Two of these legs hold up the hot end of a gas turbine, 24 a year. Measure from the foot pin's axis, in the middle of its clevis. The clevis lugs stand 121 mm apart and end 150 mm above the pin, and their floor is 310 mm below the pin. The head pin is parallel, 1,300 mm higher. There the leg fits a gap of 141 mm whose middle lies 110 mm outboard. The gap's inner wall is the casing, which begins 1,100 mm above the foot pin; jaws 440 mm apart, centred on the leg, flank the head, and a flange closes the room 250 mm above the head pin. Both pins are 140.06 mm in diameter and held by the neighbours, so the leg must turn on them. The casing grows 26 mm along the shaft, square to the pins. Each leg carries up to 1.5 MN downward, outdoors.

The leg has to swing about 1.1 degrees under load, so it is a plain strut with a bore at each end. The bores are 140.2 mm, which leaves 0.14 mm on the pins.

The foot is a 120 mm tongue and the head is 140 mm thick, each with 0.5 mm a side in its gap. Between them the leg swells to 260 mm and leans outboard to bridge the 110 mm offset. It is 360 mm wide, so the jaws leave 40 mm on each side.

The worst case is that the foot takes the whole offset: 1.5 MN x 110 mm over 864,000 mm³ is 191 MPa, plus 35 MPa direct. S355 yields at about 265 MPa in so thick a block. The pin presses on the tongue with 89 MPa.

I mill it from a solid block. That leaves no weld in the bent part, and both bores are cut parallel in one setting. It is painted, but not in the bores: a coat of 0.1 mm would take 0.2 mm off their diameter, more than the play. They are greased before the pins go in, so that they don't rust fast outdoors.

The part in FreeCAD (millimetres):

```python
"""Rear leg. Pinned at both ends, so that the hot casing can grow.

x runs along the shaft from the leg's middle, y outboard and z up. The foot pin's axis is at z = 870, and the middle of its clevis at y = 2100.
"""

import FreeCAD as App
import Part
from FreeCAD import Vector


def both_ends(points):
    """A half outline and its image across the second axis."""
    return [*points, *[(-u, v) for u, v in reversed(points)]]


LEG_PIN_D = 140
CLEVIS_Y = 2100
TONGUE_T = 120
FOOT_PIN_Z = 870
HEAD_PIN_Z = 2170
REAR_LEG_W = 360
HEAD_YS = (2140, 2280)
REAR_LEG_FACE = both_ends([(100, 700), (REAR_LEG_W / 2, 780), (REAR_LEG_W / 2, 2270), (100, 2350)])
REAR_LEG_INNER = [(CLEVIS_Y - TONGUE_T / 2, 700), (CLEVIS_Y - TONGUE_T / 2, 1060), (1990, 1110), (1990, 1300), (HEAD_YS[0], 1850), (HEAD_YS[0], 2350)]
REAR_LEG_OUTER = [(CLEVIS_Y + TONGUE_T / 2, 700), (CLEVIS_Y + TONGUE_T / 2, 1060), (2250, 1110), (2250, 1300), (HEAD_YS[1], 1850), (HEAD_YS[1], 2350)]


def section(points):
    """A closed outline."""
    return Part.Face(Part.makePolygon(points + points[:1]))


side = section([Vector(-REAR_LEG_W / 2, y, z) for y, z in REAR_LEG_INNER + REAR_LEG_OUTER[::-1]])
face = section([Vector(x, 0, z) for x, z in REAR_LEG_FACE])
leg = side.extrude(Vector(REAR_LEG_W, 0, 0)).common(face.extrude(Vector(0, 2 * CLEVIS_Y, 0)))

for z in (FOOT_PIN_Z, HEAD_PIN_Z):
    leg = leg.cut(Part.makeCylinder((LEG_PIN_D + 0.2) / 2, 300, Vector(0, HEAD_YS[1], z), Vector(0, -1, 0)))

result = leg.removeSplitter()
Part.show(result)
```
